- Function: two lift arms, one near each end, must swing as one so that a 400 kg load rises level.
- Datum: the middle of the shaft.
- Arms: S355 plate, 12 mm thick, 57 mm from axis to roller. Their inner faces stand 132 mm each side of the datum. Both must point the same way and stay on for good.
- Bearings: side plates with inner faces 170 mm from the datum, 10 mm thick, each with a dry bush of 20 mm bore and a 1.5 mm flange on the inside.
- Loads: up to 210 N m passes from arm to arm when the load is off centre, and up to 4 kN rests on a bearing.
- Swing: 68 degrees, slow, 600,000 times.
- Room: 36 mm across at most.
- Side play about 0.2 mm at each end.
- 1,000 a year, two per vehicle.

Twist, more than strength, sets the diameter. At 210 N m a 30 mm bar twists 0.009 rad between the arms, which is 0.5 mm at a roller. A 20 mm bar would give five times as much and tilt the load.

The shaft is turned from S355, since it is welded to its arms. At 132 mm it steps down from 30 to 26 mm, and each arm is pushed against that shoulder. A flat, 11 mm from the axis, is milled at both ends in the same direction. It sets the arms roughly to one angle and runs out over the end, so that they slide on. Their holes have 0.2 mm of play, so an arm can still turn by 0.03 rad, which is 1.7 mm at its roller. The rollers' threads are therefore cut after welding, in line through both arms.

The 26 mm part ends at 168.3 mm, 0.2 mm short of the bush's flange. Ground journals of 19.96 mm follow, out to 180 mm. Just outside the arm, 4 kN x 31 mm bends the flattened section with about 80 MPa, which leaves a margin for the weld beside it.

The part in CadQuery (millimetres):

```python
"""Cross shaft."""

import cadquery as cq

SIDES = (-1, 1)  # the shaft's two ends, along z
RUN = 0.04  # play of a journal in its bush
PLATE_10 = 10  # thickness of the side plates
SIDE_PLATE_Y = 170
PIN_D = 20
BUSH_WALL = 1.5
END_PLAY = 0.2
SHAFT_D = 30
SHAFT_SEAT = 26
SHAFT_FLAT = 11
ARM_Y = 132

SHAFT_SHOULDER = SIDE_PLATE_Y - BUSH_WALL - END_PLAY
SHAFT_END = SIDE_PLATE_Y + PLATE_10


def make_cross_shaft():
    """The arms are clocked by the flats, pushed against the shoulders and welded from outside."""
    shaft = cq.Workplane("XY").circle(SHAFT_D / 2).extrude(ARM_Y, both=True)
    shaft = shaft.union(cq.Workplane("XY").circle(SHAFT_SEAT / 2).extrude(SHAFT_SHOULDER, both=True))
    for s in SIDES:
        flat = (
            cq.Workplane("XY", origin=(SHAFT_FLAT + SHAFT_D / 2, 0, s * ARM_Y))
            .rect(SHAFT_D, SHAFT_D)
            .extrude(s * (SHAFT_END - ARM_Y))
        )
        shaft = shaft.cut(flat)
    shaft = shaft.union(cq.Workplane("XY").circle((PIN_D - RUN) / 2).extrude(SHAFT_END, both=True))
    return shaft.faces("<Z or >Z").edges().chamfer(1)


result = make_cross_shaft()
```
